- One of the two half shells of a drone's aileron: the lower half on the left wing, the upper half on the right. 300 a year.
- Datum: the hinge axis, from the aileron's inner end. The halves meet in the plane through this axis and the trailing edge.
- The aileron is 632 mm long. Behind the hinge it is 79 mm wide at the inner end and 53 mm at the outer.
- It swings 20° each way. A spar stands 13 mm ahead of the axis at the inner end and 8.5 mm at the outer.
- Ribs are bonded inside at 0 to 10, 177 to 187, 308 to 324 and the last 10 mm.
- A fixed hinge eye, 5 mm wide, reaches in from the front at 316 mm.
- The control horn at 182 mm brings up to 1.2 N m of twist.
- Sun and rain; weight at the wing's rear must stay low.

The wall can be thin because the panels are narrow, and low weight asks for it; twist hardly loads it. At the horn the middle line of the closed wall encloses about 690 mm², so 1.2 N m gives 1,200 / (2 × 690 × 0.75) = 1.2 MPa in a 0.75 mm skin. ABS carries that easily, and paint keeps the sun off it. The half is formed in a female mould, so the smooth face is outside, and then routed.

The nose is an arc about the hinge axis, with a radius of 9.2 mm at the inner end and 6.4 mm at the outer. Because it turns about its own centre, its gap to the wing stays the same through the whole swing. It clears the spar by about 4 mm inside and 2 mm outside.

Flat flanks run back to the trailing edge, where both halves together are 1.2 mm thick.

In the middle of the nose a slot 6.6 mm wide lets the hinge eye in, with 0.8 mm on each side.

The part in build123d (millimetres):

```python
"""Aileron skin B."""

import math
from collections import namedtuple
from build123d import *

Foil = namedtuple("Foil", "x chord taper upper lower skin bond", defaults=[0, 0])  # chord at x and its loss a mm; each side: slope of the rear flank, fullness of the nose; wall and glue line, if hollow
Flap = namedtuple("Flap", "foil start end share horn swing cove")  # control surface: span, hinge's share of the chord, horn's station, degrees each way, nose radii from hinge to panel
SKIN = 0.9
THIN_SKIN = 0.75  # tail and control surfaces, whose panels are narrow
BOND = 0.18  # glue line; skins are bonded in their moulds, with an elastic glue
WING_BOND = 0.3  # under the wing's skins, whose inside is less even
SEAM = BOND / 2
ROOT_X = 142
TIP_X = 1552
ROOT_CHORD = 344
TIP_CHORD = 165
WING_FOIL = Foil(ROOT_X, ROOT_CHORD, (ROOT_CHORD - TIP_CHORD) / (TIP_X - ROOT_X), (0.15, -0.075), (0.068, 0.06), SKIN, WING_BOND)
EDGE = 0.6
AILERON = Flap(WING_FOIL, 906, 1538, 0.32, 1088, 20, 0.6)
FLAP_GAP = 0.8
EYE_W = 5


def chord(foil, x):
    return foil.chord - foil.taper * (x - foil.x)


def prism(size, radius, z, at=Location()):
    """A rounded rectangle between two heights."""
    with BuildPart() as part:
        with BuildSketch(Plane.XY.offset(z[0])):
            RectangleRounded(*size, radius)
        extrude(amount=z[1] - z[0])
    return at * part.part


def hinge_point(flap, x):
    back = flap.share * chord(flap.foil, x)
    return Vector(x, -back, (flap.foil.upper[0] - flap.foil.lower[0]) / 2 * back)


def flap_length(flap):
    return (hinge_point(flap, flap.end) - hinge_point(flap, flap.start)).length


def flap_size(flap, x):
    """Radius of the nose and width behind the hinge, x along the hinge."""
    back = flap.share * chord(flap.foil, flap.start + x)
    slope = (flap.foil.upper[0] + flap.foil.lower[0]) / 2
    return (slope * back + EDGE) / math.hypot(1, slope), back


def flap_body(flap, x0, x1, wall=0.0):
    """A wedge with a round nose about the hinge."""
    def section(x):
        radius, back = flap_size(flap, x)
        lean = math.asin(radius / math.hypot(back, EDGE)) - math.atan2(EDGE, back)
        tangent, edge = Vector(0, math.sin(lean), math.cos(lean)) * (radius - wall), max(EDGE - wall, 0.15 if wall <= THIN_SKIN else 1)
        points = [(x, tangent.Y, tangent.Z), (x, tangent.Y + (tangent.Z - edge) / math.tan(lean), edge)]
        points += [(x, y, -z) for _, y, z in points[::-1]]
        return Wire([Edge.make_three_point_arc(points[-1], (x, wall - radius, 0), points[0]), *(Edge.make_line(a, b) for a, b in zip(points, points[1:]))])
    return Solid.make_loft([section(x0), section(x1)], ruled=True)


def nose_slot(flap):
    """The way in for the bracket of the middle hinge."""
    middle = flap_length(flap) / 2
    return prism((EYE_W + 2 * FLAP_GAP, 12), 2.1, (-20, 20), Pos(middle, -0.35 * flap_size(flap, middle)[0] - 6))


flap = AILERON
side = -1

with BuildPart() as half:
    add(flap_body(flap, 0, flap_length(flap)))
    add(flap_body(flap, -1, flap_length(flap) + 1, THIN_SKIN), mode=Mode.SUBTRACT)
    add(nose_slot(flap), mode=Mode.SUBTRACT)
    split(bisect_by=Plane.XY.offset(side * SEAM), keep=Keep.TOP if side > 0 else Keep.BOTTOM)

result = half.part
```
